The whole arm of a 3.2 kg humanoid robot hangs on this piece. It links the motor that swings the arm forward to the one that lifts it sideways.

Datum: the first motor's axis, pointing outward as x, from the face where this piece seats; y back, z up; mm.

- At x = 0: a horn with four M2 threads on a 14 circle, at 45°, behind a 2 thick disc. A 34 washer round it takes tilting loads. The key for the horn's M3 centre screw passes through a 7 hole in the disc, and needs the same way through this piece.
- Second motor: its axis runs along y through x = 16, z = -6. The case spans x = 5.5 to 46.5, y = ±16.5 and z = -16.5 to 4.5, with edges along y rounded to 3. M2 threads, 6 deep, in its underside at x = 11 and 42, y = ±7.
- The upper arm turns round the second axis: stay within 40 of it, and within y = ±21.
- Loads: 4 N m from either motor at stall; 16 N at 181 from the second axis when the robot pushes itself up.
- 20 a year, for left and right arms.

Only 5.5 mm lies between the seat and the second motor's case, so the upright leg can be 5 mm thick at most. I use all of it. At stall the weakest section is the one through two countersunk horn holes. Counting the countersinks at full depth, it sees 4,000 / (19 x 5²/6) = 51 MPa, far below the yield of 6061-T6. The push-up load, 2.9 N m, is smaller.

Folding 5 mm sheet would leave an inner radius of about 5 mm, which would strike the case's 3 mm rounding. So the angle is milled from 6061, with a 3.5 mm inner radius that just follows the case.

The piece is 28 mm wide and symmetrical front to back, so turning it round gives the other arm's. The horn's screws are countersunk, because the motor covers them with only 0.5 mm to spare. The lower leg, also 5 mm thick, runs under the full length of the case and takes four screws from below.

The part in OpenSCAD (millimetres):

```openscad
// Shoulder bracket. A milled angle, on which the whole arm hangs.
// Here x counts from the robot's middle, so the seat lies at x = 44

$fn = 96;
eps = 0.01;

PANEL = 1.0;
PLATE = 5.0;
M2_CLEAR = 2.2;
M2_SINK = 4.5;
SERVO_W = 21.0;
SERVO_TAIL = 30.5;
SERVO_ROWS = [15.0, 26.0];
NOSE_ROW = -5.0;
SIDE_PITCH = 7.0;
HORN_PCD = 14.0;
FLANK = SERVO_W / 2;
FRAME_X = 43.0;
ROLL_AT = [60, 0, -6];

BRACKET_X = FRAME_X + PANEL;
BRACKET_SEAT = ROLL_AT.z - FLANK;
BRACKET_W = 28.0;
BRACKET_TOP = 13.5;
ROLL_SERVO_AT = [for (u = [NOSE_ROW, SERVO_ROWS[1]], v = [-SIDE_PITCH, SIDE_PITCH]) [ROLL_AT.x + u, v]];

end = ROLL_AT.x + SERVO_TAIL;
low = BRACKET_SEAT - PLATE;
face = BRACKET_X + PLATE;

function unit(v) = v / norm(v);
function flat(c) = [c[0], c[1]];

// An outline through square corners (u, v, radius).
module profile(corners) {
    n = len(corners);
    steps = $fn / 4;
    polygon([
        for (k = [0 : n - 1], i = [0 : steps])
            let (
                at = flat(corners[k]),
                radius = corners[k][2],
                back = unit(flat(corners[(k + n - 1) % n]) - at),
                on = unit(flat(corners[(k + 1) % n]) - at),
                a = 90 * i / steps
            )
            at + radius * (back * (1 - sin(a)) + on * (1 - cos(a)))
    ]);
}

// A hole down from z = 0; sink is a 90 degree countersink's width.
module bore(diameter, depth, sink = 0) {
    translate([0, 0, -depth - eps])
        cylinder(d = diameter, h = depth + 2 * eps);
    if (sink > 0)
        translate([0, 0, -sink / 2])
            cylinder(r1 = 0, r2 = sink / 2 + eps, h = sink / 2 + eps);
}

// The four screws of a horn whose face is at z = 0.
module horn_holes() {
    step = HORN_PCD / 2 * sqrt(0.5);
    for (i = [-1, 1], j = [-1, 1])
        translate([i * step, j * step, 0])
            bore(M2_CLEAR, PLATE, M2_SINK);
}

difference() {
    rotate([90, 0, 0])
        linear_extrude(height = BRACKET_W, center = true)
            profile([
                [BRACKET_X, BRACKET_TOP, 1],
                [BRACKET_X, low, 4],
                [end, low, 2],
                [end, BRACKET_SEAT, 1],
                [face, BRACKET_SEAT, 3.5],
                [face, BRACKET_TOP, 2]
            ]);

    translate([face, 0, 0])
        rotate([0, 90, 0]) {
            bore(7, PLATE);
            horn_holes();
        }

    for (spot = ROLL_SERVO_AT)
        translate([spot.x, spot.y, low])
            rotate([180, 0, 0])
                bore(M2_CLEAR, PLATE);
}
```
